- Front half of a robot's head cover, between the face frame and the rear cover.
- Datum: the head's tilt pivot, on the centre line. Sizes in mm.
- Face: a frame, about 260 wide and 237 high, whose back plate ends 106 ahead. Screws of 2.9 mm go forward into it at (±106, 62 below) and (±107, 101 above).
- Rear cover: meets this part on the plane through the pivot, where the head is 279 wide, 144 up and 141 down. It pulls off backward for service and must line up again.
- Top panel: an ellipse, half axes 72 across and 68 fore and aft, centred over the pivot. Ear rings: 92 across, centred on the pivot's line. Each is bonded by its front half.
- The neck's two arms enter from below: 66 wide overall, from 21 ahead to 21 behind. The head nods 5° down and must stop soon after.
- Visible; 3,000 a year.

This is a painted ABS moulding with a 2.8 mm wall. It grows steadily from the face frame to the joint at the ears, so it draws off its core in one direction, and the half openings for top panel and ears lie open to the rear edge.

Four lugs, 2.5 mm thick, lie flat on the face's back plate. One screw at each lug passes through shell and plate into the face frame and clamps all three. The screws are reached from behind, so none shows.

At the rear edge a lip 1.3 mm thick at its root, set 1.5 mm under the skin, reaches 2.5 mm into the rear cover and lines up the two painted surfaces. Its outside leans inward by 1° toward its tip, all the way round. If it flared with the skin, it would grow by about 0.2 mm at the tip beside the neck's slot, catch in the tool that forms the shoulder, and use up its 0.2 mm of play in the rear cover. The lip's inside does flare, to draw off the core, which leaves the tip 1.1 mm thick there. The lip's ends stand about 0.5 mm back from the openings and lean away from them: the openings narrow again behind the joint, and ends flush with them would hook in by up to 0.07 mm.

The neck's slot ends 37 mm ahead of the pivot, 16 mm from the neck's arms. At about 131 mm below the pivot that is 7° of nod, so the slot's end is the stop, 2° past the working range.

The model, in CadQuery:

```python
"""Brow shell."""

import math
import cadquery as cq

WALL = 2.8
CLEAR = {2.9: 3.4, 3: 3.4, 3.5: 4, 4: 4.5, 4.2: 4.7, 6: 6.4}
FACE_Y = -122
BEZEL_Y = -106
FACE = [(0, 135), (42, 133), (80, 126), (108, 115), (123, 105), (127.5, 92), (127.5, 52), (127, -8), (126, -52), (119, -71), (98, -80), (54, -87), (0, -89)]
SKULL = [(0, 144), (43, 142), (82, 134), (112, 121), (127, 108), (135, 90), (139, 54), (139.5, -8), (137, -56), (126, -88), (100, -113), (55, -134), (0, -141)]
CROWN = (72, 68)
EAR_R = 46
THROAT = (48, 37, 97)  # slot for the yoke: half width, to the front, to the rear; its ends stop on the yoke's arms 2 degrees past each end of the tilt
FACE_SCREWS = [(-106, -62), (106, -62), (-107, 101), (107, 101)]
Y = cq.Vector(0, 1, 0)


def ring(points):
    edge = cq.Edge.makeSpline(points, periodic=True, parameters=list(range(len(points) + 1)))
    return cq.Wire.assembleEdges([edge])


def smooth(table, x):
    """The row at x of a table, on curves that pass through its rows."""
    k = max(0, min(len(table) - 2, sum(row[0] <= x for row in table) - 1))
    a, b, before, after = table[k], table[k + 1], table[max(k - 1, 0)], table[min(k + 2, len(table) - 1)]
    h = b[0] - a[0]
    t = (x - a[0]) / h

    def slope(p, q, r, i):
        u, v = q[0] - p[0], r[0] - q[0]
        return ((q[i] - p[i]) / u * v + (r[i] - q[i]) / v * u) / (u + v) if u and v else (r[i] - p[i]) / (u + v)

    return [(1 + 2 * t) * (1 - t) ** 2 * a[i] + t * (1 - t) ** 2 * h * slope(before, a, b, i) + t * t * (3 - 2 * t) * b[i] + t * t * (t - 1) * h * slope(a, b, after, i)
            for i in range(1, len(a))]


def under(point, u, v, depth):
    """The point at that depth under the skin point(u, v)."""
    inward = (point(u + 0.01, v) - point(u - 0.01, v)).cross(point(u, v + 0.01) - point(u, v - 0.01)).normalized()
    return point(u, v) + inward * depth


def level(point, u, v, depth, y):
    """The same, where it crosses the plane at that y; u is a first guess."""
    for _ in range(3):
        a, b = (under(point, w, v, depth).y for w in (u, u + 0.01))
        u += (y - a) * 0.01 / (b - a)
    p = under(point, u, v, depth)
    return cq.Vector(p.x, y, p.z)


def head_line(rows, v):
    """A point of a head outline; v runs from 0 (top) over the right side to 12 (bottom) and on to 24."""
    both = [(-x, z) for x, z in rows[3:0:-1]] + rows + [(-x, z) for x, z in rows[-2:-5:-1]]
    x, z = smooth([(k - 3, *p) for k, p in enumerate(both)], abs((v + 12) % 24 - 12))
    return cq.Vector(x if v % 24 <= 12 else -x, 0, z)


def brow_point(y, v):
    face, skull, u = head_line(FACE, v), head_line(SKULL, v), y / FACE_Y
    return skull + (face - skull) * (0.8 * u * u + 0.2 * u) + Y * y


ROUND_HEAD = [v / 2 for v in range(24, 72)]


def brow_body(depth=0, front=FACE_Y, back=5):
    """The head from the face to the ears, or what lies that deep under its skin."""
    sections = [ring([level(brow_point, y, v, depth, y) for v in ROUND_HEAD])
                for y in (front + (back - front) * k / 5 for k in range(6))]
    return cq.Workplane(obj=cq.Solid.makeLoft(sections))


def head_openings(grow=0):
    """Crown, ears and the slot for the yoke."""
    half, front, rear = THROAT
    corners = [(-half + 1 - grow, -front - grow), (half - 1 + grow, -front - grow), (half + 1 + grow, 0), (half - 1 + grow, rear + grow),
               (-half + 1 - grow, rear + grow), (-half - 1 - grow, 0)]
    outline = cq.Sketch().polygon(corners + corners[:1]).vertices().fillet(8)
    crown = cq.Workplane("XY", origin=(0, 0, 100)).ellipse(CROWN[0] + grow, CROWN[1] + grow).extrude(70)
    slot = cq.Workplane("XY", origin=(0, 0, -70)).placeSketch(outline).extrude(-110)
    right_ear = cq.Workplane("YZ", origin=(110, 0, 0)).circle(EAR_R + grow).extrude(70)
    left_ear = cq.Workplane("YZ", origin=(-110, 0, 0)).circle(EAR_R + grow).extrude(-70)
    return crown.union(slot).union(right_ear).union(left_ear)


lugs = (
    cq.Workplane("XZ", origin=(0, BEZEL_Y, 0))
    .pushPoints([(x + math.copysign(12.5, x), z) for x, z in FACE_SCREWS])
    .rect(36, 11)
    .extrude(-2.5)
    .edges("|Y")
    .fillet(5)
    .intersect(brow_body(WALL / 2))
)
screw_holes = (
    cq.Workplane("XZ", origin=(0, BEZEL_Y, 0))
    .pushPoints(FACE_SCREWS)
    .circle(CLEAR[2.9] / 2)
    .extrude(-2.5)
)

# The lip's outside leans inward by 1 degree from the outline at the joint, so that it draws
lip = cq.Workplane(obj=cq.Solid.makeLoft(
    [ring([level(brow_point, 0, v, 1.5 + y * math.tan(math.radians(1)), 0) + Y * y for v in ROUND_HEAD]) for y in (-1, 2.5)],
    True,
))
lip = lip.cut(head_openings(0.5).translate((0, 3, 0)))  # widest behind the lip's tip, so that its ends draw too

skin = brow_body().intersect(
    cq.Workplane("XY", origin=(0, BEZEL_Y, 0)).box(300, -0.1 - BEZEL_Y, 300, centered=(True, False, True))
)

result = (
    lip.union(skin)
    .cut(brow_body(WALL))
    .union(lugs)
    .cut(head_openings())
    .cut(screw_holes)
)
```
